The sliding front section of a hoist's boom carries the load chain.

Datum: the chain bolt's centre, boom retracted; distances run back along the boom.
- Channel it slides in: 82 wide, 78.6 high, mouth at 70.
- Vertical 16 mm lock pin through the boom at 360. Four reaches, 203 apart.
- M10 catch screw underneath at 1,002, running in a slot of the boom's floor.
- Chain bolt: 17 mm shank, class 12.9, crosswise.
- Chain: 13 mm wire, links 44 wide, hanging plumb while the boom tilts 39 degrees down and 33 up.
- Loads from shortest to longest reach: 26.7, 17.8, 13.3 and 8.9 kN.
- The channel is powder coated inside; 2,000 a year.

Bending is worst at the third reach: 13.3 kN x 476 mm = 6.3 kNm at the boom's mouth. A 76.2 mm square S355 tube with a 6.35 mm wall sees about 175 MPa there, and 180 MPa at the lock hole just inside. It leaves 2.4 mm of play in height and 5.8 mm in width for coating and sliding.

Held only by the side walls, the chain bolt would bend at about 970 MPa. Its 17.5 mm hole is therefore set 23.5 mm below the tube's centre, where the drill grazes the floor. The floor supports the bolt up to the chain slot.

That slot is 20 mm wide for the 13 mm wire. Its 84 mm length lets a 44 mm link hang plumb at 39 degrees, with about 2 mm to spare.

The tube is sawn to 1,080 mm, which leaves 339 mm in the boom at full reach. Slot and holes are machined.

The part in OpenSCAD (millimetres):

```openscad
// Extension, retracted. y = 0 is at the boom's pivot and the front points to -Y; z = 0 is the tube's centre.
//
// The chain bolt, the brief's datum, lies at y = -1200, z = -23.5.

$fn = 96;

TUBE_R = 8;
HOLE_16 = 17;
// 3 x 3 x 1/4 inch tube
EXT = 76.2;
EXT_WALL = 6.35;
EXT_UP = 45;
EXT_TIP = 1262;
EXT_L = 1080;
LOCK_AT = 840;
LOCK_PITCH = 203;
LOCK_COUNT = 4;
CATCH_AT = 198;
CATCH_D = 10;
REACH = 1200;
CHAIN_UP = 21.5;
CHAIN_HOLE = 17.5;
SLOT_L = 84;
SLOT_W = 20;
LOCK_HOLES = [for (k = [0 : LOCK_COUNT - 1]) LOCK_AT - k * LOCK_PITCH];

// Square with rounded corners.
module rounded_square(size, radius) {
    offset(r = radius)
        square(size - 2 * radius, center = true);
}

module tube() {
    translate([0, -EXT_TIP, 0])
        rotate([-90, 0, 0])
            linear_extrude(height = EXT_L)
                difference() {
                    rounded_square(EXT, TUBE_R);
                    rounded_square(EXT - 2 * EXT_WALL, TUBE_R - EXT_WALL);
                }
}

module lock_holes() {
    for (u = LOCK_HOLES)
        translate([0, -u, 0])
            cylinder(h = 2 * EXT, d = HOLE_16, center = true);
}

module catch_hole() {
    translate([0, -CATCH_AT, -EXT])
        cylinder(h = EXT, d = CATCH_D);
}

// the drill grazes the floor, which beds the chain bolt up to the slot
module chain_hole() {
    translate([0, -REACH, CHAIN_UP - EXT_UP])
        rotate([0, 90, 0])
            cylinder(h = 2 * EXT, d = CHAIN_HOLE, center = true);
}

// the chain swings in this slot
module chain_slot() {
    translate([0, -REACH, -EXT])
        hull()
            for (side = [-1, 1])
                translate([0, side * (SLOT_L - SLOT_W) / 2, 0])
                    cylinder(h = EXT, d = SLOT_W);
}

difference() {
    tube();
    lock_holes();
    catch_hole();
    chain_hole();
    chain_slot();
}
```
